A service opening in the rear of a robot's 360 mm wide square column (corner radius 16 mm) is 270 mm wide and 426 mm high, and needs a removable cover that keeps hands off the drive inside. Measured from the opening's lower edge, a mounting plate fills the lowest 15 mm and stands out up to 31 mm from the column's rear face, and above it a gear reducer stands out up to 28 mm. The plate is 262 mm wide, and the column stands on a round flange, 570 mm across, whose top is level with the opening's lower edge. Three M6 threads wait in the column 446 mm up, at the middle and 140 mm to each side; the cover turns with the column in a dusty hall, and 120 are made a year.

The reducer stands proud of the column, so a flat sheet will not do. I fold a shallow box from 2 mm S235, 350 mm wide and 35 mm deep. Inside it is 33 mm deep, which leaves at least 5 mm to the reducer. It starts 17 mm up, just above the mounting plate.

Four folds make it: two sides, the top, and a lip that turns up flat against the column for the three screws. The side flanges and the top stop 6 mm short of their shared corners, so the folds do not run into each other and no corner weld is needed. The sides stand over the column's rounded corners with a gap of 3 to 4 mm, too narrow for a finger. The bottom is open: beside the mounting plate 42 mm is left on each side, 17 mm above the column's flange. A finger gets in there but a hand does not, and nothing within the finger's reach moves. All cut edges except the rims of the three screw holes are broken 0.3 mm by hand before painting, since the cover is handled at every service.

The part in build123d (millimetres):

```python
"""Foot cover, drawn lying on its outer face: y runs up the column from the cover's lower edge, which is 17 above the opening's, and z runs toward the column, whose face is at z = 35.
foot_cover_z is the height of the cover's lower edge above the floor.
Its cut edges, except the holes' rims, are broken by hand with a flap disc, since it is too large to tumble and too limp to mill."""

from build123d import *

clear = {4: 4.5, 5: 5.5, 6: 6.6, 8: 9, 10: 11, 12: 13.5, 16: 17.5}  # clearance holes, ISO 273
cover_break = 0.3
cover_t = 2
foot_cover_w, foot_cover_z, foot_cover_h, foot_cover_d, foot_cover_lip, foot_cover_pitch = 350, 499, 411, 35, 28, 140
UP = (0, 0, 1)
RIGHT = (1, 0, 0)
FRONT = (0, 1, 0)
HANGING = (Align.CENTER, Align.CENTER, Align.MAX)
CUT = Mode.SUBTRACT


def on(point, normal=UP, x_dir=None):
    """A place on a face, with z along the face's normal."""
    return Plane(point, x_dir or (FRONT if normal[0] else RIGHT), normal).location


def level(points, z, normal=UP):
    return [on((x, y, z), normal) for x, y in points]


def sink(places, d, depth):
    """Holes into the faces at these places."""
    with Locations(*places):
        Cylinder(d / 2, depth, align=HANGING, mode=CUT)


def folded(path, t, r, plane):
    """The section of a sheet of thickness t whose middle follows the path, with inside radius r."""
    with BuildSketch(plane) as sketch:
        with BuildLine():
            FilletPolyline(*path, radius=r + t / 2)
        trace(line_width=t)
    return sketch.sketch


foot_cover_holes = [(k * foot_cover_pitch, foot_cover_z + foot_cover_h + foot_cover_lip - 10) for k in (-1, 0, 1)]
foot_cover_relief = 3 * cover_t
foot_cover_across = [(s * (foot_cover_w - cover_t) / 2, z) for s, z in ((-1, foot_cover_d), (-1, cover_t / 2), (1, cover_t / 2), (1, foot_cover_d))]
foot_cover_along = [(0, cover_t / 2), (foot_cover_h - cover_t / 2, cover_t / 2), (foot_cover_h - cover_t / 2, foot_cover_d - cover_t / 2), (foot_cover_h + foot_cover_lip, foot_cover_d - cover_t / 2)]

with BuildPart() as p:
    extrude(folded(foot_cover_across, cover_t, cover_t, Plane.XZ), foot_cover_h - foot_cover_relief, dir=FRONT)
    extrude(folded(foot_cover_along, cover_t, cover_t, Plane.YZ), foot_cover_w / 2 - foot_cover_relief, both=True)
    cut_faces = [face for face in p.faces() if 2 * face.area / sum(edge.length for edge in face.edges()) < cover_t]
    chamfer({edge for face in cut_faces for edge in face.edges() if abs(edge.length - cover_t) > 0.01}, cover_break)
    sink(level([(x, z - foot_cover_z) for x, z in foot_cover_holes], foot_cover_d), clear[6], cover_t)

result = p.part
```
